A welding carriage has an upright heat shield with an opening through which the torch points down and outward at 35 to 55 degrees. Behind the opening lies the gear housing. This part closes the gap between them.

Datum: the shield's inner face, the opening's mid-plane and its sill.
- Opening: 60 mm wide, sill at height 0. Above height 19.5 it widens evenly, to 92 at the deck's top.
- Deck: underside at 22.5, top at 29.5. Its notch is 60 wide and ends 29.5 inboard, with inner corners of 4.5 radius. Over the last 16 before the shield it flares to 92.
- Housing wall: face 24 inboard, top at 22.5. Do not touch it.
- Rubber tyres: one on each side, from 32 off the mid-plane outward and from 2.3 to 21.3 inboard, top at 16.5.
- Keep spatter and arc heat out from below and from both sides, and let spatter roll out.
- Do not stand above the deck's top. Attach to the shield's inner face below the sill.
- No load but spatter. 1,200 a year.

Only heat and spatter act here, so 1 mm DC01 sheet is enough, laser-cut and bent.

The floor slopes at 45 degrees, so spatter rolls back out. It rises from just above the sill to 0.7 mm below the deck's top, 39.3 mm along the slope, and its underside passes the housing wall's top edge by about 0.7 mm. The floor is 50 mm wide at its upper end, which lets it into the notch past the rounded corners. It ends 0.85 mm short of the notch's end, because a bend 1 degree too flat takes 0.5 mm. A floor 1 mm longer would leave only 0.15 mm.

Two cheeks close most of the sides. They stand 59 mm apart over their outer faces, 0.5 mm inside the opening on each side. Each is a triangle with cut corners, one edge upright behind the shield and the other level, 0.7 mm below the deck's top.

At the foot, a 12 mm lip is bent down to lie upright against the shield. It gives room for spot welds below the sill.

The lip and the floor's foot are 59 mm wide, like the cheeks, and the cheeks start 2.2 mm up the slope, with 1 mm relief slits below them. With a foot of 50 mm and cheeks that start at 5 mm, a hole about 5 mm wide and 4 high at each lower corner of the opening would lead under the floor to the housing.

Higher up, the cheeks alone would leave a triangle of about 16 by 16 mm open in the flare on each side, right above the tyre, and a corner of the shield's opening under the deck. An angle of the same sheet closes both, 18 mm wide from the cheek outward: one leg reaches 17 mm inboard, 0.5 mm under the deck, and the other goes 5 mm down the shield's inner face, past the opening's corner, and ends above the tyre. The first leg's edge is tack-welded to the cheek, so that the pocket is still attached only below the sill. This leg is level: spatter that falls on it through the flare does not roll out and must be brushed off.

Gaps of about 1 mm remain along the edges, and of about 1.5 mm at the corners. Fine spatter can still pass them.

CAD program (build123d, mm):

```python
"""Shield pocket. Sloping floor on z = 0 with y up the slope, a lip for the spot welds, two cheeks and an angle beside each.

The origin is on the opening's mid-plane, 1 mm above the sill and 0.15 mm inboard of the shield's face when the lip lies flat on it.
DECK_Z and POCKET_Z are heights over the plate that the carriage runs on.
"""

import math
from build123d import *

DECK_Z = 67
NOTCH_X = 30
SHEET_T = 1
POCKET_Z = 38.5
POCKET_LIP = 12
POCKET_SLOPE = 45
ANGLE_W, ANGLE_REACH, ANGLE_DROP, ANGLE_TOP = 18, 17, 5, 22  # the top, over the sill, is 0.5 under the deck; the drop ends above the tyre
SIDES = (-1, 1)


def outline(corners):
    """A sketch through corners (x, y), or (x, y, radius) where they are rounded."""
    with BuildSketch() as sketch:
        Polygon(*[c[:2] for c in corners], align=None)
        for x, y, radius in (c for c in corners if len(c) == 3):
            fillet(sketch.vertices().sort_by_distance((x, y, 0))[0], radius)
    return sketch.sketch


def both_sides(half):
    """Corners of a symmetric outline, from its right half."""
    return [*half, *[(-c[0], *c[1:]) for c in reversed(half)]]


def strip(path, t, radius):
    """Section of sheet t thick, bent along the mid-line path with that inside radius."""
    ways = [(Vector(b) - Vector(a)).normalized() for a, b in zip(path, path[1:])]
    sides = []
    for side in SIDES:
        corners = []
        for point, a, b in zip(path, [ways[0], *ways], [*ways, ways[-1]]):
            corner = Vector(point) + Vector(0, 0, side).cross(a + b) * (t / 2 / (1 + a.dot(b)))
            bend = a.cross(b).Z * side
            corners.append((corner.X, corner.Y, *([radius + t * (bend < 0)] if abs(bend) > 1e-6 else [])))
        sides.append(corners)
    return outline(sides[0] + sides[1][::-1])


POCKET_L, POCKET_X = (DECK_Z - POCKET_Z) / math.sin(math.radians(POCKET_SLOPE)), NOTCH_X - 0.5
CHEEK = [(2.2, 0), (2.2, 1.2), (POCKET_L / 2, POCKET_L / 2 - 1), (POCKET_L - 7, 6), (POCKET_L - 7, 0)]  # along the slope, and over it
POCKET_FLOOR_X, POCKET_FLOOR_L = POCKET_X - 4.5, POCKET_L - 1  # a bend 1 degree too flat still clears the notch's end
FOOT_L, SLIT_X = CHEEK[0][0] - 1, POCKET_X - 2.5  # a relief slit of 1 runs in past each cheek's bend
FLOOR = both_sides([(SLIT_X, FOOT_L), (SLIT_X, POCKET_L / 2), (POCKET_FLOOR_X, POCKET_L / 2), (POCKET_FLOOR_X, POCKET_FLOOR_L)])
CHEEK_PATH = both_sides([(POCKET_X - SHEET_T / 2, POCKET_L), (POCKET_X - SHEET_T / 2, -SHEET_T / 2)])[::-1]
LIP_PATH = [(-POCKET_LIP * math.cos(math.radians(POCKET_SLOPE)), -POCKET_LIP * math.sin(math.radians(POCKET_SLOPE)) - SHEET_T / 2), (0, -SHEET_T / 2), (FOOT_L, -SHEET_T / 2)]


def behind_shield(inboard, up):
    """(y, z) of a point that far inboard of the shield's face and over the sill."""
    slope = math.radians(POCKET_SLOPE)
    inboard, up = inboard - SHEET_T / 2 * (1 - math.sin(slope)), up - 1
    return (inboard * math.cos(slope) + up * math.sin(slope), up * math.cos(slope) - inboard * math.sin(slope))


ANGLE_PATH = [behind_shield(SHEET_T / 2, ANGLE_TOP - ANGLE_DROP), behind_shield(SHEET_T / 2, ANGLE_TOP - SHEET_T / 2), behind_shield(ANGLE_REACH, ANGLE_TOP - SHEET_T / 2)]

with BuildPart() as pocket:
    with BuildSketch(Plane.XZ):
        add(strip(CHEEK_PATH, SHEET_T, SHEET_T))
    extrude(amount=-POCKET_L)
    with BuildSketch(Plane.YZ):
        add(outline([*CHEEK[1:-1], (CHEEK[-1][0], -SHEET_T), (CHEEK[0][0], -SHEET_T)]))
    extrude(amount=NOTCH_X, both=True, mode=Mode.INTERSECT)
    with BuildSketch(Plane.YZ):
        add(strip(LIP_PATH, SHEET_T, SHEET_T))
    extrude(amount=POCKET_X, both=True)
    with BuildSketch():
        add(outline(FLOOR))
    extrude(amount=-SHEET_T)
    for side in SIDES:  # the angles, tack-welded to the cheeks
        with BuildSketch(Plane.YZ.offset(side * POCKET_X)):
            add(strip(ANGLE_PATH, SHEET_T, SHEET_T))
        extrude(amount=side * ANGLE_W)

result = pocket.part
```
